- Job: four of these parts, 90° apart, hold a guide post down in its bored seat in the shoe of a stamping die.
- Datum: the post's axis and the shoe's face. The post's flange lies on that face, 60 mm in diameter and 6 mm thick. Above it the post measures 50.8 mm.
- The shoe has an M6 thread for each part, 38 mm from the axis. A screw there can pull with 12 kN.
- A ball cage, 62 mm outside, slides on the post. Pushed right back by hand, it should land on these parts and miss the screw heads, 10 mm across.
- Load: in the press the post hangs downward. With its cage it weighs about 4.5 kg, and the seat is a sliding fit, so only these parts keep it in against each stroke's shock.
- Room: a 130 mm square centred on the post.
- Oily surroundings; 32 a year.

The post must never work loose, so the screw's pull has to reach the flange. Each clamp is a 24 x 16 x 14 mm block of C45, milled from bar, tumbled and blackened.

A step 5 mm long forms the toe. It is 5.955 mm high against the 6 mm flange, so the toe bears 0.045 mm before the heel can seat. A step higher than the flange would leave the post loose.

The toe overlaps the flange by 4 mm and ends 26 mm from the axis, just clear of the post. The cage can land on its top, as the screw head starts 2 mm beyond the cage.

The toe takes 12 x 12 / 22 = 6.5 kN. Bending is worst across the 6.6 mm screw hole, where 9.4 mm of width is left: 6,500 x 10 / (9.4 x 14² / 6) = about 210 MPa, which plain C45 carries without hardening.

The model, in OpenSCAD:

```openscad
// Toe clamp. The origin is on the screw's axis, at the shoe's face; the post's axis is at x = -38.

$fn = 96;

CLEAR_6 = 6.6;  // ISO 273
FLANGE_T = 6;
CLAMP_L = 24;
CLAMP_W = 16;
CLAMP_H = 14;
CLAMP_TOE = 5;
CLAMP_STEP = FLANGE_T - 0.045;
eps = 0.01;

difference() {
    translate([-CLAMP_L / 2, -CLAMP_W / 2, 0])
        cube([CLAMP_L, CLAMP_W, CLAMP_H]);

    translate([-CLAMP_L / 2 - CLAMP_TOE, -CLAMP_W / 2 - eps, -eps])
        cube([2 * CLAMP_TOE, CLAMP_W + 2 * eps, CLAMP_STEP + eps]);

    translate([0, 0, -eps])
        cylinder(h = CLAMP_H + 2 * eps, d = CLEAR_6);
}
```
